Background: a hand-cranked screw drives a circuit breaker's truck into its compartment. A collar on the screw passes the thrust to a fixed steel beam, and stops the nut when the truck is back in its test position. Distances run from the beam's rear face.

- The screw is 19.95 in diameter and passes through a 21 hole in the beam. It has a 6 mm cross hole at 7.5.
- The collar turns with the screw and must not bind on the beam.
- The nut's front face must stop at 15.
- Thrust while racking in: 900 N, over 20 turns.
- Crank forced against the stop: 25 N m. The screw's thread has a lead of 10 and a mean diameter of 17.5.
- The truck's sheet has an opening 31 wide round the collar, and a floor lies 15.5 above the screw's axis.
- Nothing may stick out of the collar's rim.
- Indoor use, 1,200 pieces a year.

Between beam and nut there is 15. The collar is 14.9 long and starts 0.1 off the beam, so the screw turns freely until thrust closes that gap. Its rear face is then the nut's stop.

The bore is 20, so the collar slips over the screw. A 6 mm cross hole through its middle lines up with the screw's, and one spring pin carries the force both ways. With an outside diameter of 28, a pin 26 long stays 1 below the rim at each end. It bears on 3 of wall each side: 900 / (2 × 3 × 6) = 25 N/mm².

A crank forced against the stop loads the pin far more. With a friction of 0.1 in the thread, 25 N m give 25,000 / (8.75 × tan(10.3° + 5.9°)) = 9.8 kN, and 9,800 / 36 = 272 N/mm² on the wall. Drawn free-cutting steel yields at about 375 N/mm², and the pin shears at about 26 kN, so both hold.

The same diameter leaves a ring from 21 to 28 on the beam, 269 mm², which 900 N load with only 3.3 N/mm². It also leaves 1.5 to the floor above and to each side of the opening.

At such pressures no hardening is needed. Free-cutting steel suits a part that is only turned, bored and cross-drilled.

CAD program (CadQuery, mm):

```python
"""Screw collar."""

import cadquery as cq

SCREW_D = 20
SCREW_RELIEF = (15, 27)
NUT_Y = SCREW_RELIEF[0]
COLLAR_D, COLLAR_LENGTH, COLLAR_PIN_D = (28, 21), NUT_Y, 6  # outside diameters: 28 for this collar, 21 for a second one at the screw's far end, which stops the nut in service

outside = COLLAR_D[0]
bore = SCREW_D
start = 0.1

ring = (
    cq.Workplane("XY", origin=(0, 0, start))
    .circle(outside / 2)
    .circle(bore / 2)
    .extrude(COLLAR_LENGTH - start)
)

pin_hole = (
    cq.Workplane("YZ", origin=(0, 0, COLLAR_LENGTH / 2))
    .circle(COLLAR_PIN_D / 2)
    .extrude(outside, both=True)
)

result = ring.cut(pin_hole)
```
